- Job: intermediate gear in the train that spreads two fingers of a robot hand in opposite directions.
- Datum: underside of the hand's deck; heights run downward.
- Axle: a fixed steel pin 4.0 mm across, standing down from the deck. Its head's face is 6.1 mm below the datum.
- Mates, all module 1 in a band 1.0 to 6.0 mm below the datum: a stainless finger gear of 26 teeth at 22.0 mm, and an identical idler at 18.0 mm. One of the two idlers also meets a stainless motor pinion of 12 teeth at 15.0 mm.
- Load: 55 N at the teeth at peak, both ways; about 90 rpm.
- No oiling between services.
- 16 a year.

All three centre distances give 18 teeth, for instance 2 × 22 − 26. The gear is 20 mm over its tips. I use the full 5 mm band for tooth width; the root stress is then only 55/(5 × 1 × 0.31) = 35 N/mm².

With such low stress I can choose the material for its bearing. Phosphor bronze runs directly on the steel pin, so no bush is needed. It does not lubricate itself, so the pin and the teeth are greased at assembly and at each service. Two tooth forces press on the bore with at most 110/(4 × 5.9) = 5 N/mm². The two idlers do run bronze on bronze where they meet, which I accept at 90 rpm and this load.

An 8 mm boss rises 0.9 mm above the teeth and keeps them clear of the deck with little rubbing area. The gear is 5.9 mm high overall, which leaves 0.2 mm of end play on the pin. The bore is 4.05 mm. It is turned, then hobbed.

The model, in CadQuery:

```python
"""Spread idler. z runs upward along the pin's axis; the underside of the hand's deck is at z = 37."""

import math
import cadquery as cq

HAND_DECK_Z0 = 37
IDLER_TEETH = 18
GEAR_Z0 = 31
GEAR_Z1 = 36
BREAK = 0.3
SLIP = 0.05


def polar(radius, angle):
    return radius * math.cos(math.radians(angle)), radius * math.sin(math.radians(angle))


def gear_outline(plane, module, teeth):
    """Involute teeth of 20 degrees, the first on +x, each thinned by a tenth of a module for backlash."""
    pitch, pressure = module * teeth / 2, math.radians(20)
    base, tip, root = pitch * math.cos(pressure), pitch + module, pitch - module * 1.25

    def involute(angle):
        return math.tan(angle) - angle

    def half(r):
        return math.degrees(
            (math.pi / 2 - 0.1) / teeth + involute(pressure) - involute(math.acos(min(base / r, 1)))
        )

    low = max(base, root)
    flank = (low, (low + tip) / 2, tip)
    step = 360 / teeth
    outline = plane
    for k in range(teeth):
        mid = k * step
        rise = [polar(r, mid - half(r)) for r in flank]
        fall = [polar(r, mid + half(r)) for r in flank[::-1]]
        outline = outline.lineTo(*rise[0]) if k else outline.moveTo(*rise[0])
        outline = outline.threePointArc(*rise[1:]).lineTo(*fall[0]).threePointArc(*fall[1:])
        if low > root:
            outline = outline.lineTo(*polar(root, mid + half(low)))
            outline = outline.lineTo(*polar(root, mid + step - half(low)))
    return outline.close()


tip_r = IDLER_TEETH / 2 + 1
hub_r = 8 / 2
bore_r = (4 + SLIP) / 2
top = HAND_DECK_Z0 - 0.1

# the turned blank, with the outer corners broken
blank = (
    cq.Workplane("XZ")
    .polyline([
        (bore_r + BREAK, GEAR_Z0),
        (tip_r - BREAK, GEAR_Z0),
        (tip_r, GEAR_Z0 + BREAK),
        (tip_r, GEAR_Z1 - BREAK),
        (tip_r - BREAK, GEAR_Z1),
        (hub_r, GEAR_Z1),
        (hub_r, top),
        (bore_r + BREAK, top),
        (bore_r, top - BREAK),
        (bore_r, GEAR_Z0 + BREAK),
    ])
    .close()
    .revolve(360, (0, 0, 0), (0, 1, 0))
)

# the tooth gaps
gear_plane = cq.Workplane("XY", origin=(0, 0, GEAR_Z0))
teeth = gear_outline(gear_plane, 1, IDLER_TEETH).extrude(GEAR_Z1 - GEAR_Z0)
gaps = (
    cq.Workplane("XY", origin=(0, 0, GEAR_Z0))
    .circle(IDLER_TEETH / 2 + 3)
    .extrude(GEAR_Z1 - GEAR_Z0)
    .cut(teeth)
)

result = blank.cut(gaps)
```
